This conductor takes 1,500 A of direct current from the innermost turn of a reactor's foil coil, over the core's upper yoke, to a centre tap that it shares with a twin from the second coil; the tap leads on to a measuring shunt, which must not be loaded by the copper's expansion. With heights from the coil's lower end and distances from the plane midway between the coils, the coil's inner face is 135 mm out with its former at 125 mm, the yoke ends 120 mm out and is 315 mm high, a 12 mm stud crosses 150 mm out at 275 mm, and the tap's underside is 363 mm up, with two M12 bolts 17 mm either side of that plane. The twin lies alongside, turned by half a turn, with 64 mm between the two centre lines; 400 are made a year.

The route is set by the duct inside the coil, the yoke and the tap above it. Copper bar of 60 x 10 mm fills the 10 mm duct, so it also spaces coil and former there, and carries 1,500 / 600 = 2.5 A/mm2. With centre lines 64 mm apart, 60 mm of width leaves 4 mm between the twins.

A lead that rose straight to the tap would push on it: 348 mm of copper, 50 K warmer, grows 348 x 0.000017 x 50 = 0.3 mm. I therefore bend it outward above the stud, to 230 mm from the middle plane, then up 55 mm and back over the yoke. This bow and the long upper run can flex, so little force reaches the shunt.

The upper run passes 38 mm above the yoke and ends 35 mm beyond the middle plane, with two 13.5 mm holes for the M12 bolts. The bar is sawn, bent to an inside radius of 10 mm and drilled, which needs no die.

The model, in build123d:

```python
"""Tap lead. From the first turn over the upper yoke to the centre tap; the bow keeps expansion off the shunt."""

from build123d import *

SKID_H = 90
DECK_T = 2
FLOOR_Z = SKID_H + DECK_T
TUBE = 40
BED_Z = FLOOR_Z + TUBE
FOOT_T = 15
BEAM_Z = BED_Z + FOOT_T
LEAD_INSET = 10
REACTOR_STRIP = 80
REACTOR_PITCH = 160
REACTOR_BLOCK_H = 25
REACTOR_WINDING = (15, 33)
RUNNER_T = 10
CHANNEL_Z = BEAM_Z + RUNNER_T
REACTOR_COIL_Z = CHANNEL_Z + REACTOR_STRIP + REACTOR_BLOCK_H
TAIL_W = 60
TAIL_T = 10
TAP_BOW_X, TAP_BOW_H = 230, 55
RISER_Z = 625
RISER_FOOT = 35
RISER_BOLT_X = 17
CLEAR = {3: 3.4, 4: 4.5, 5: 5.5, 6: 6.6, 8: 9, 10: 11, 12: 13.5, 16: 17.5}
X, Y, Z = Vector(1, 0, 0), Vector(0, 1, 0), Vector(0, 0, 1)
UP = (Align.CENTER, Align.CENTER, Align.MIN)
CUT = Mode.SUBTRACT
BOTH = (-1, 1)


def at(point, way=Z, across=None):
    """A place whose z points along way and whose x along across."""
    return Location(Plane(point, x_dir=across or (Y if abs(way.X) > 0.5 else X), z_dir=way))


def drill(d, points, way, depth, mode=CUT):
    with Locations(*[at(point, way) for point in points]):
        Cylinder(d / 2, depth, align=UP, mode=mode)


def bent_strip(plane, path, width, t):
    """Strip bent along the middle line path, with an inside radius of one thickness."""
    with BuildSketch(plane) as edge_on:
        with BuildLine():
            FilletPolyline(*path, radius=1.5 * t)
        trace(line_width=t)
    extrude(edge_on.sketch, amount=width / 2, both=True)


REACTOR_EDGE = (REACTOR_PITCH + REACTOR_STRIP) / 2
TAIL_XS = (REACTOR_EDGE + REACTOR_WINDING[0] - TAIL_T / 2, REACTOR_EDGE + REACTOR_WINDING[1] + TAIL_T / 2)
TAIL_TOP = RISER_Z - TAIL_T / 2 - REACTOR_COIL_Z
TAP_LEAD_PATH = [(TAIL_XS[0], LEAD_INSET), *((x, TAIL_TOP - TAP_BOW_H) for x in (TAIL_XS[0], TAP_BOW_X)), (TAP_BOW_X, TAIL_TOP), (-RISER_FOOT, TAIL_TOP)]

with BuildPart() as lead:
    bent_strip(Plane.XZ, TAP_LEAD_PATH, TAIL_W, TAIL_T)
    drill(CLEAR[12], [(s * RISER_BOLT_X, 0, TAIL_TOP - TAIL_T / 2) for s in BOTH], Z, TAIL_T)

result = lead.part
```
